A locker's front frame needs a crosspiece above its doors and, turned over, the same piece below them. It ties two posts together and lets air through.

Datum: the piece's centre on the locker's front face; "outward" is away from the doors.

- Post faces stand 203 mm to each side. From 20 mm back, door stops project to 188 mm from centre.
- The nearest door edge is 22 mm inward. At the bottom, the ground is 21 mm outward.
- At the top, a panel lies 17.7 mm outward, with 3.5 mm fixing holes 110 mm either side of centre and 32 mm back.
- At the bottom, the floor panel's front is 23.1 mm back, from 27 mm inward to 8 mm outward. Keys must not drop in front of it.
- Free air area at least 350 mm², no hole over 8 mm.
- Indoors, with damp clothes.
- 8,000 a year.

One piece has to suit both ends, so its two long flanges differ. It is 0.9 mm DC01 steel, turret punched, folded on the brake and powder coated after welding.

The face is 38 mm high, leaving 3 mm to the door and 2 mm to the ground. A 15 mm tab at each end lies on the post for spot welds. Both flanges run nearly full width for the first 20 mm, then narrow to 372 mm and pass 2 mm clear of each stop.

The outward flange is 40 mm deep. At the top it laps the panel, with 3.8 mm holes over the panel's 3.5 mm ones; at the bottom it passes under the floor's front edge. The inward flange stops at 22.4 mm, 0.7 mm from the floor panel, so a key cannot fall through.

Forty holes of 2.5 to 6 mm, in two groups, open 580 mm². Rows are 8 mm apart, leaving 2 mm of metal between the largest.

The model, in FreeCAD:

```python
"""Rail. Its deep flange laps the top; the bottom rail is turned over, with that flange just clear of the floor."""

import math

import FreeCAD as App
import Part
from FreeCAD import Vector

WIDTH = 450
FRAME_T = 0.9
BEND_R = 1  # inside every fold
FRAME_R = BEND_R + FRAME_T  # outside the frame's folds
FRAME_NOTCH = FRAME_R + 0.5
FLOAT_HOLE = 3.8
FIT = 0.4
SLIT = 0.7  # in front of a shelf, too narrow for a card
UPRIGHT_W = 22
REBATE, LIP = 20, 15  # depth and width of the door stop
HEM_T = 3 * FRAME_T  # the stop's edge is hemmed, as arms brush past it
OPENING = WIDTH - 2 * UPRIGHT_W
TRAY_FRONT = REBATE + HEM_T + FIT  # the shelves lie just behind the stops
SILL_W, SILL_D = OPENING - 2 * (LIP + 2), TRAY_FRONT - SLIT  # rails and doors reach between the stops to the shelves
RAIL_H = 38
RAIL_TAB, RAIL_D = 15, 40  # weld tabs and deep flange
VENT_DS = (2.5, 3, 4, 5, 6)  # columns, from the rail's end inward
VENT_EDGE, VENT_WEB, VENT_ROWS, VENT_PITCH = 9.5, 6.25, 4, 8
VENT_XS = [OPENING / 2 - VENT_EDGE - i * VENT_WEB - sum(VENT_DS[:i]) - (d - VENT_DS[0]) / 2 for i, d in enumerate(VENT_DS)]
CROSS_XS, RAIL_Y = (-110, 110), 32  # rivets through the back and the top rail


def channel(t, width, leg, length):
    """Channel by its outside sizes: web on y = 0 and two equal legs, its length along z and centred on z = 0."""
    x, r = width / 2, BEND_R + t
    k = math.sqrt(0.5)

    def p(px, py):
        return Vector(px, py, -length / 2)

    profile = [
        Part.LineSegment(p(0, 0), p(x - r, 0)),
        Part.Arc(p(x - r, 0), p(x - r + k * r, r - k * r), p(x, r)),
        Part.LineSegment(p(x, r), p(x, leg)),
        Part.LineSegment(p(x, leg), p(x - t, leg)),
        Part.LineSegment(p(x - t, leg), p(x - t, r)),
        Part.Arc(p(x - t, r), p(x - r + k * BEND_R, r - k * BEND_R), p(x - r, t)),
        Part.LineSegment(p(x - r, t), p(0, t)),
        Part.LineSegment(p(0, t), p(0, 0)),
    ]
    wire = Part.Wire([g.toShape() for g in profile])
    half = Part.Face(wire).extrude(Vector(0, 0, length))
    return half.fuse(half.mirror(Vector(0, 0, 0), Vector(1, 0, 0))).removeSplitter()


rail = channel(FRAME_T, RAIL_H, REBATE, OPENING - 2 * FRAME_NOTCH).rotated(Vector(0, 0, 0), Vector(0, 1, 0), 90)
rail = rail.fuse(channel(FRAME_T, OPENING, RAIL_TAB, RAIL_H - 2 * FRAME_NOTCH))

for s, depth in ((1, RAIL_D), (-1, SILL_D)):
    flange = Part.makeBox(
        SILL_W,
        depth - REBATE,
        FRAME_T,
        Vector(-SILL_W / 2, REBATE, s * (RAIL_H - FRAME_T) / 2 - FRAME_T / 2),
    )
    rail = rail.fuse(flange)

rail = rail.removeSplitter()

holes = [
    Part.makeCylinder(FLOAT_HOLE / 2, FRAME_T, Vector(x, RAIL_Y, RAIL_H / 2 - FRAME_T))
    for x in CROSS_XS
]

for x, d in zip(VENT_XS, VENT_DS):
    for row in range(VENT_ROWS):
        z = (row - (VENT_ROWS - 1) / 2) * VENT_PITCH
        for s in (-1, 1):
            holes.append(Part.makeCylinder(d / 2, FRAME_T, Vector(s * x, 0, z), Vector(0, 1, 0)))

result = rail.cut(holes)
Part.show(result)
```
